Four shafts in the robot's wrist drives end in a gear that a single M4 button-head screw must clamp endwise. We want one part under the screw's head that suits all four.

Three gears have a 10 mm bore with a 3 mm keyway, and one has a 12 mm bore with a 4 mm keyway. Each shaft ends 0.5 mm below its gear's face, so the part must bridge the bore. The screw's head is 7.6 mm across. In the tightest place the part and the head turn in a pocket 16 mm across and 6 mm deep.

The screw pulls with 3 kN. On three of the shafts that force also preloads the bearings, so it mustn't fade. The parts run in oil or grease. Yearly need: 6,000.

The head is smaller than either bore, so this washer works as a bending ring, where a standard one would dish. The pocket allows 15 mm outside, with 0.5 mm clear all round. On the 12 mm bore that leaves a seat 1.5 mm wide, broken only by the keyway.

With a 4.5 mm hole, the force acts at a radius of about 3 mm and is carried at 6.75. The stress at the hole is 6 × 3,000 × 3.75/(2π × 3² × 2.25 × ln(7.5/2.25)) = 440 MPa at 3 mm thick. At 2 mm it would be 990.

So I take 3 mm of C45, hardened and tempered, because annealed steel would yield. Washer and head together stand 5.2 mm high in the 6 mm pocket.

At 6,000 a year a compound die pays: it cuts hole and rim in one stroke, from annealed strip. Tumbling breaks the edges before hardening.

CAD program (FreeCAD, mm):

```python
"""Wheel washer."""

import FreeCAD as App
import Part
from FreeCAD import Vector

CLEARANCE = {3: 3.4, 4: 4.5, 5: 5.5, 6: 6.6, 8: 9, 10: 11, 16: 18}

# it spans the wheel's bore, and carries the preload and the teeth's thrust
washer = Part.makeCylinder(15 / 2, 3).cut(Part.makeCylinder(CLEARANCE[4] / 2, 3))

result = washer
Part.show(result)
```
